- Carries a track's idler wheels and telescopes in a beam to tension the track.
- Datum: the idler's axis in its normal place. Travel is 70 mm forward and 30 mm back.
- The beam is a square tube, 36 mm inside. Its mouth is 99 mm ahead of the axis, and it runs on 560 mm forward.
- An M8 bolt crosses the beam level with the idler's axis, 237 mm ahead of it, and must end the travel both ways.
- A 24 mm axle crosses the part at the datum and is welded in.
- A 25 mm thick lug is welded underneath, from 20 mm ahead of the axis to 5 mm behind. The tensioner pushes it back 50 mm below the axis.
- The track's guide horns pass 42 mm behind the axis.
- Worst load at the idler: 4.9 kN forward and 3.5 kN down, with the recoil spring bottomed, which lets the idler in by 12.5 mm.
- Mud and water. 400 a year.

This is a length of tube with two slots and two holes, so I saw it from standard 35 mm square tube with 3 mm walls. It leaves 0.5 mm a side in the beam, enough for paint and some dirt.

It runs from 300 mm ahead of the axis to 24 mm behind. At full reach 171 mm still lies in the beam, and the rear end clears the horns.

The worst bending is just ahead of the lug, where the tensioner's push below the axis outweighs the downward load: 4.9 × 50 − 3.5 × 20 = 175 N m. Over 3,570 mm³, with the tube's rounded corners, that is 49 MPa, well inside S235. At the beam's mouth, with the idler 117 mm out, it is 3.5 × 117 − 4.9 × 50 = 165 N m the other way.

A slot 10 mm wide and 108 mm long is milled in each side. With the 8 mm bolt it gives exactly 100 mm of travel. It lies on the tube's mid-height, where bending stress is lowest. The axle's hole is drilled 24.25 mm through both sides.

CAD program (build123d, mm):

```python
"""Slider. Telescopes in the upper beam, along z; the origin is the idler's axis."""

from build123d import *

AXLE_HOLE = 24.25
IDLER = (477, 274)
TUBE_WALL = 3
TUBE_R = 4
SLIDER, SLIDER_Y, TENSION = 35, (-300, 24), (-70, 30)  # the slider's ends, from the idler; its travel: in to fit the track, out as the track stretches
STOP_BOLT_Y, STOP_SLOT_W = 240, 10


def box_tube(w, h, wall, r=TUBE_R):
    with BuildSketch() as section:
        RectangleRounded(w, h, r)
        RectangleRounded(w - 2 * wall, h - 2 * wall, r - wall, mode=Mode.SUBTRACT)
    return section.sketch


with BuildPart() as slider:
    extrude(Pos(Z=SLIDER_Y[0]) * box_tube(SLIDER, SLIDER, TUBE_WALL), SLIDER_Y[1] - SLIDER_Y[0])
    with BuildSketch(Plane.YZ):
        Circle(AXLE_HOLE / 2)
        with Locations((0, STOP_BOLT_Y - IDLER[0] - sum(TENSION) / 2)):
            SlotCenterToCenter(TENSION[1] - TENSION[0] - (STOP_SLOT_W - 8), STOP_SLOT_W, rotation=90)
    extrude(amount=SLIDER, both=True, mode=Mode.SUBTRACT)

result = slider.part
```
